We need the back and roof of an electrical cabinet that sits on a plate flipper's side rail, beside the post that carries the hinge. It should stiffen that post too: up to 60 kN pulls it along the rail at 835 mm above the floor.

Distances run from the post's centreline along the rail, heights from the floor. The post's side is at 50 mm; the post is flush with the rail's inner and outer faces, and its edges are rounded by 19 mm. A 25 mm gusset on the inner faces of post and rail ends level with the post's side, up to 570 mm high, and a separate web shuts the cabinet at the post's inner edge. The rail is 120 mm wide with its top at 220 mm and its edges rounded by 19 mm. A cross member meets its inner face from 670 mm outward. The cabinet ends at 780 mm. Table arms come down to 580 mm above it.

Through the back: ten M20 cable glands at 180 to 630 mm, height 236; two M5 screws for a mounting rail at 245 and 685 mm, height 325; an M6 earth stud at 275 mm, height 420. Units inside are up to 92 mm deep. Lock cams catch behind the front's top edge. Grit and sparks fall on it. 80 a year.

Bracing the post asks for one continuous sheet from rail to post, so back wall, roof and front lip are a single blank. It is 4.76 mm S235, laser-cut and folded twice at a 5 mm inside radius, then welded on. Thinner sheet would hold the electrics, but this one also works as a shear panel. At the post, the roof is welded to the post's side, and the back wall to the gusset's edge and the web, as the post's own edge rounds away from it.

The roof rises at 9.3°, from 414 mm at the outer end to about 533 mm at the post. That joins the post high up and still stays under the arms. The back wall reaches 30 mm below the rail's top, past the rounded edge and onto the flat of its inner face. This lap stops at 660 mm, clear of the cross member.

Straight ends would let grit in at two places. At the lap's end a gap 19 mm high and up to 29 mm long would be left over the rounded edges of rail and cross member. So from 200 mm up a tongue runs on from the lap and follows the cross member's rounded edge, up to 1 mm off it. The frame's designer is asked to end the cross member's fillet weld on the rail's inner face at 200 mm, under this tongue.

At the roof's front corner the post's edge rounds away from a straight end by up to 19 mm. So roof and lip run on there by up to 6 mm, cut to the rounding, which brings the lip's inner face to within 0.5 mm of the post. Outside the lip's end a groove 13 mm wide and 5 mm deep is left, which is filled with weld and ground flush for the front. Both places are welded shut before the electrics are fitted.

From the back wall to the lip's front face, the inside is as deep as the rail is wide, 120 mm. Behind the lip it is 115 mm, which takes the 92 mm units. The 35 mm lip gives the cams their catch. Gland holes are tapped M20 x 1.5 at 50 mm pitch, the mounting rail's holes are tapped M5, and the earth stud gets 6.6 mm. The tapped holes are drawn at thread size, and are cut at 18.5 and 4.2 mm.

CAD program (build123d, mm):

```python
"""Cabinet shell. Back wall, roof and lip in one; welded to rail and post, it is also the post's brace.

x runs along the rail from the post's centreline, and the cabinet lies on its negative side; y is the height from the floor, and z runs from the back wall's outer face to the front.
"""

import math
from build123d import *

T5 = 4.76
CLEAR = {5: 5.5, 6: 6.6, 8: 9, 10: 11, 12: 13.5, 16: 17.5}  # clearance holes
FRAME_TUBE = (120, 80, 12.5, 19)
POST_TUBE = (100, 120, 12.5, 19)
FRAME_LOW = 140
CROSS_X = 730
FRAME_TOP = FRAME_LOW + FRAME_TUBE[1]
SPINE_L = 2 * CROSS_X - FRAME_TUBE[0]
CAB_X, CAB_Z, CAB_SLOPE, CAB_LIP, CAB_BEND, CAB_SKIRT = -780, 414, 9.3, 35, 5, 190
CAB_END = -POST_TUBE[0] / 2
CAB_DEPTH = FRAME_TUBE[0] + T5
CAB_NOSE = 6  # how far the lip runs on past the post's side, round its edge
FRAME_STUD = (-275, 420)
DIN_X = -465
DIN_Z = 325
DIN_SCREWS = (-220, 220)
GLAND_X, GLAND_Z, GLAND_D = [-630 + 50 * k for k in range(10)], 236, 20


def sin(degrees):
    return math.sin(math.radians(degrees))


def cos(degrees):
    return math.cos(math.radians(degrees))


def tan(degrees):
    return math.tan(math.radians(degrees))


def outline(points, radius=0):
    """A closed outline, with all its corners rounded if a radius is given."""
    area = sum(a[0] * b[1] - b[0] * a[1] for a, b in zip(points, [*points[1:], points[0]]))
    with BuildSketch(mode=Mode.PRIVATE) as shape:
        Polygon(*(points if area > 0 else points[::-1]), align=None)
        if radius:
            fillet(shape.vertices(), radius)
    return shape.sketch


def bent_section(points, thickness, radius):
    """A bent strip seen on edge: the metal lies to the right of the line through the points."""
    ways = [(Vector(*b) - Vector(*a)).normalized() for a, b in zip(points, points[1:])]
    rights = [Vector(w.Y, -w.X) for w in ways]
    mitres = [rights[0], *((a + b) / (1 + a.dot(b)) for a, b in zip(rights, rights[1:])), rights[-1]]
    left, right = [Vector(*p) for p in points], [Vector(*p) + m * thickness for p, m in zip(points, mitres)]
    with BuildSketch(mode=Mode.PRIVATE) as section:
        add(outline([(p.X, p.Y) for p in left + right[::-1]]))
        for k, (a, b) in enumerate(zip(ways, ways[1:]), 1):
            inner, outer = (left[k], right[k]) if a.cross(b).Z > 0 else (right[k], left[k])
            fillet(section.vertices().sort_by_distance(inner)[0], radius)
            fillet(section.vertices().sort_by_distance(outer)[0], radius + thickness)
    return section.sketch


def holes(points, diameter):
    with BuildSketch(mode=Mode.PRIVATE) as pattern:
        with Locations(*points):
            Circle(diameter / 2)
    return pattern.sketch


CAB_FOLD = (CAB_X + (CAB_BEND + T5) * sin(CAB_SLOPE), CAB_Z - (CAB_BEND + T5) * cos(CAB_SLOPE))  # where the roof's bend starts
ROOF_L = -CAB_X / cos(CAB_SLOPE)  # runs into the post, and is cut to it
CROSS_CORNER, TONGUE_LOW = (-SPINE_L / 2 + 1, FRAME_TOP), FRAME_TOP - FRAME_TUBE[3] - 1  # the tongue shuts the gap over the rounded edges of rail and cross member
CAB_BACK = [(CAB_END, CAB_FOLD[1] + (CAB_END - CAB_FOLD[0]) * tan(CAB_SLOPE)), (CAB_END, CAB_SKIRT), (-SPINE_L / 2 + 10, CAB_SKIRT), (-SPINE_L / 2 + 10, TONGUE_LOW),
            (CROSS_CORNER[0], TONGUE_LOW), CROSS_CORNER, (CAB_FOLD[0], FRAME_TOP), CAB_FOLD]
GLANDS = [(x, GLAND_Z) for x in GLAND_X]
DIN_TAPS = [(DIN_X + x, DIN_Z) for x in DIN_SCREWS]

gable = Plane(origin=(CAB_X, CAB_Z, 0), x_dir=(0, 0, -1), z_dir=(cos(CAB_SLOPE), sin(CAB_SLOPE), 0))
with BuildPart() as shell:
    with BuildSketch(gable):
        add(bent_section([(-CAB_DEPTH, -CAB_LIP), (-CAB_DEPTH, 0), (0, 0), (0, -CAB_LIP)], T5, CAB_BEND))
    extrude(amount=ROOF_L)
    split(bisect_by=Plane.YZ.offset(CAB_END + CAB_NOSE), keep=Keep.BOTTOM)
    with BuildSketch(Plane.XZ):  # the post with its rounded front edge, and the gusset behind it
        with Locations((0, CAB_DEPTH - POST_TUBE[1] / 2)):
            RectangleRounded(POST_TUBE[0], POST_TUBE[1], POST_TUBE[3])
        add(outline([(CAB_END, -T5), (0, -T5), (0, CAB_DEPTH / 2), (CAB_END, CAB_DEPTH / 2)]))
    extrude(amount=2 * CAB_Z, both=True, mode=Mode.SUBTRACT)
    with BuildSketch() as back:
        add(outline(CAB_BACK))
        fillet(back.vertices().sort_by_distance((*CROSS_CORNER, 0))[0], FRAME_TUBE[3])  # follows the cross member's edge
    extrude(amount=T5)
    extrude(holes(GLANDS, GLAND_D), T5, mode=Mode.SUBTRACT)
    extrude(holes(DIN_TAPS, 5), T5, mode=Mode.SUBTRACT)
    extrude(holes([FRAME_STUD], CLEAR[6]), T5, mode=Mode.SUBTRACT)

result = shell.part
```
